A toy robot senses its handset and a nearby hand through three ports in its chest. Design the piece that frames them, 100,000 a year.

Measure forward from the circuit board's front face, on the receiver's axis.
- Receiver: body 5 wide, from 4.1 below the axis to 2.9 above, at 10.4 to 13.2 mm; lens of 2 mm radius, tip at 15.2.
- Two 3 mm infrared emitters, 10.7 mm to either side, tips at 14.7.
- Chest wall: from about 14.6 to 16.8 at the middle. Its opening is a 7.8 mm hole between two of 6.8, joined by a 1.8 mm slot.
- Two chest bosses at 16.5 mm to either side, faces at 11.9, each with a 1.9 mm peg pointing 2 mm back.

The receiver must see 40° off its axis all round, yet get no light straight from the emitters. Indoor use; fingertip loads only.

The piece has to be opaque, and its features run front to back, so black ABS from a two-plate mould suits it. A plate 38 × 8.4 × 1.2 mm seats on the two bosses; its 2 mm holes drop over the pegs and it is cemented there.

Three tubes, 7.6 and 6.6 mm across, fill the chest opening with 0.12 mm a side, and a 1.6 mm bar joins them. The emitters sit in 4.4 mm bores, their tips 2.2 mm behind the mouths.

A hood with 1 mm walls closes round the receiver's body, so stray light inside the chest cannot reach its lens sideways. The hood ends before the chest wall. The middle mouth flares to 6.2 mm and ends at 16.8 mm, level with the chest's face. The light that passes the lens unbent is aimed at the centre of its dome, 3.6 mm behind the mouth, and there the view is atan(3.1 / 3.6) = 41°, which meets the 40°.

A tube 0.9 mm longer, standing proud of the chest, would open atan(3.1 / 2.5) = 51° from the lens tip, but only atan(3.1 / 4.5) = 35° from the dome's centre, and miss the 40° by 5°. The emitters, sunk in their own bores, cannot shine straight into the middle mouth.

CAD program (CadQuery, mm):

```python
"""Sensor bezel. Three tubes on a plate; a hood round the receiver keeps the emitters' light off it.
Forward is -y. The circuit board's front face lies at y = -11.5, the receiver's axis at x = 0, z = 190;
depths here are counted from y = 0, so they are 11.5 more than those measured from the board."""

import math
import cadquery as cq

DRAFT = 1.5
CORE_DRAFT = 0.6
PORT_Z, PORT_PITCH, PORT_D, PORT_BORE, PORT_BAR, PORT_FRONT, BEZEL_SEAT = 190, 10.7, (7.6, 6.6), 4.4, 1.6, (28.3, 28.4), 23.4
BEZEL_PEGS = [(-16.5, PORT_Z), (16.5, PORT_Z)]
MAIN_DEPTH = 11.5
RECEIVER = (5, 7, 2.8)
RECEIVER_STAND = 10.4
RECEIVER_DROP = 3.6
RECEIVER_FLARE = 6.2  # across the middle port's mouth, which ends level with the chest: 41 degrees from the centre of the lens dome


def tan(degrees):
    return math.tan(math.radians(degrees))


def front_plane(depth):
    """A workplane facing forward at that depth, with x across and y up."""
    return cq.Workplane("XZ", origin=(0, -depth, 0))


def turned(at, profile):
    """A profile of (radius, depth) points turned about the forward axis through at."""
    section = cq.Plane(origin=(at[0], 0, at[1]), xDir=(1, 0, 0), normal=(0, 0, -1))
    return cq.Workplane(section).polyline(profile).close().revolve(360, (0, 0, 0), (0, 1, 0))


back, bore, pocket = BEZEL_SEAT - 1.2, PORT_BORE / 2, MAIN_DEPTH + RECEIVER_STAND + RECEIVER[2] + 0.1
wide, high, _ = RECEIVER
receiver_at = (0, PORT_Z - RECEIVER_DROP - 0.5 + high / 2)

bezel = (
    front_plane(back)
    .pushPoints([(0, PORT_Z)])
    .slot2D(2 * BEZEL_PEGS[1][0] + 5, 8.4)
    .pushPoints(BEZEL_PEGS)
    .circle(1)
    .extrude(BEZEL_SEAT - back)
)
bar = (
    front_plane(BEZEL_SEAT)
    .pushPoints([(0, PORT_Z)])
    .rect(2 * PORT_PITCH, PORT_BAR)
    .extrude(PORT_FRONT[1] - 0.3 - BEZEL_SEAT, taper=CORE_DRAFT)
)
hood = (
    front_plane(back)
    .pushPoints([receiver_at])
    .rect(wide + 2 * 1.15, high + 2 * 1.15)
    .extrude(pocket + 0.9 - back, taper=CORE_DRAFT)
)
bezel = bezel.union(bar).union(hood)

for k in (-1, 0, 1):
    at, r, front = (k * PORT_PITCH, PORT_Z), PORT_D[abs(k)] / 2, PORT_FRONT[abs(k)]
    mouth = [(bore - 0.1, 21), (bore, front - 0.4), (bore + 0.3, front)] if k else [(bore - 0.05, 21), (bore, pocket + 1), (RECEIVER_FLARE / 2, front)]
    bezel = bezel.union(turned(at, [(0, BEZEL_SEAT), (r, BEZEL_SEAT), (r - 0.07, front - 0.3), (r - 0.35, front), (0, front)]))
    bezel = bezel.cut(turned(at, [(0, 21), *mouth, (0, front)]))

# The receiver's pocket, true at its floor and widening towards the back
room = 0.15 + (pocket - back) * tan(DRAFT)
bezel = bezel.cut(
    front_plane(back)
    .pushPoints([receiver_at])
    .rect(wide + 2 * room, high + 2 * room)
    .extrude(pocket - back, taper=DRAFT)
)

result = bezel
```
